Where a balancing cylinder pulls on a robot's link arm, its rod eye sits in a slot between two iron walls. A pin must join them. Datum: the seat on the inner wall, outward positive.

- Inner wall: bore of 35, 26 deep, and an M12 thread beyond it.
- Rod eye: roller bearing 35 by 62 by 36, from 0 to 36; its inner ring is 44 outside and is clamped against the inner wall.
- Outer wall: from 42 to 72, bore of 46.
- The pin goes in from outside and may not stand proud of the outer wall.
- Pull 34 kN, about 44 at peak, swinging through each arm stroke.
- 1,500 a year, in factory air.

Two walls can share the pull, but a plain 35 mm pin could not clamp the bearing. The outer bore is wider than the bearing's inner ring, so I use it: the pin has a 35 mm shank and a 46 mm head. The head's shoulder presses on the ring while its outside is carried by the outer wall.

The shank ends 25 deep in the 26 mm bore, so one M12 screw down the middle always tightens on the bearing. The head is 36 long and ends flush at 72, with the screw's head sunk 13 into it.

Taken as a beam between the middles of the two walls, 44 kN bends the shank with about 750 N m. On 4,116 mm³ that is some 180 MPa, well within quenched and tempered 42CrMo4.

The head has 0.04 mm of play in its bore and the shank 0.02, so the pin slides in by hand. It is turned from bar and blackened.

The model, in build123d:

```python
"""Front pin."""

import math
from collections import namedtuple
from build123d import *

O, X, Y, Z = Vector(0, 0, 0), Vector(1, 0, 0), Vector(0, 1, 0), Vector(0, 0, 1)  # the pin lies along z, outward from the seat on the inner wall
CLEAR = {3: 3.4, 4: 4.5, 5: 5.5, 6: 6.6, 8: 9, 10: 11, 12: 13.5, 16: 17.5, 24: 26}  # ISO 273
Bearing = namedtuple("Bearing", "bore d width land")  # land: outside of the inner ring
B_5007 = Bearing(35, 62, 36, 44)
SLIP = 0.04


def across(way):
    return Y if abs(way.X) > 0.9 else X


BALANCER_X = 228
EYE_FACE = BALANCER_X - B_5007.width / 2
PIN_END = 282


def outline(points):
    """A closed face through (u, v) or (u, v, corner radius)."""
    corners = []
    for k, point in enumerate(points):
        before, here, after = (Vector(*points[(k + i) % len(points)][:2]) for i in (-1, 0, 1))
        if len(point) == 2:
            corners.append([here])
            continue
        a, b = (before - here).normalized(), (after - here).normalized()
        half = math.acos(a.dot(b)) / 2
        reach = point[2] / math.tan(half)
        corners.append([here + a * reach, here + (a + b).normalized() * (point[2] / math.sin(half) - point[2]), here + b * reach])
    edges = []
    for corner, following in zip(corners, corners[1:] + corners[:1]):
        if len(corner) == 3:
            edges.append(Edge.make_three_point_arc(*corner))
        edges.append(Edge.make_line(corner[-1], following[0]))
    return Face(Wire(edges))


def turned(profile, at=O, way=Z, mode=Mode.ADD):
    """Revolves (radius, height) or (radius, height, corner radius) about the way."""
    on = Plane(Vector(at), x_dir=across(way), z_dir=across(way).cross(way))
    revolve(on * outline(profile), Axis(Vector(at), way), mode=mode)


def stepped(*steps, edge=0.5):
    """The outside of a shaft from z0, d1, z1, d2, z2 ..., with every outer edge broken."""
    heights, radii, points = steps[::2], [0, *(d / 2 for d in steps[1::2]), 0], []
    for z0, z1, before, r, after in zip(heights, heights[1:], radii, radii[1:], radii[2:]):
        points += [(r - edge, z0), (r, z0 + edge)] if r > before + edge else [(r, z0)]
        points += [(r, z1 - edge), (r - edge, z1)] if r > after + edge else [(r, z1)]
    return points


def bored(*steps, edge=0.5):
    """A bore from z0, d1, z1 ..., with a lead-in at both mouths."""
    points = [(d / 2, z) for z0, d, z1 in zip(steps[::2], steps[1::2], steps[2::2]) for z in (z0, z1)]
    (r0, z0), (r1, z1) = points[0], points[-1]
    first = [(r0 + edge, z0), (r0, z0 + edge)] if r0 and edge else [(r0, z0)]
    last = [(r1, z1 - edge), (r1 + edge, z1)] if r1 and edge else [(r1, z1)]
    return first + points[1:-1] + last


def lathe(outside, bore=None):
    turned(outside + (bore or [(0, outside[0][1]), (0, outside[-1][1])])[::-1])


FRONT_PIN_END = PIN_END - EYE_FACE
FRONT_PIN = stepped(-25, B_5007.bore - 0.02, B_5007.width, 46 - SLIP, FRONT_PIN_END, edge=1), bored(-25, CLEAR[12], FRONT_PIN_END - 13, 20, FRONT_PIN_END)

with BuildPart() as pin:
    lathe(*FRONT_PIN)

result = pin.part
```
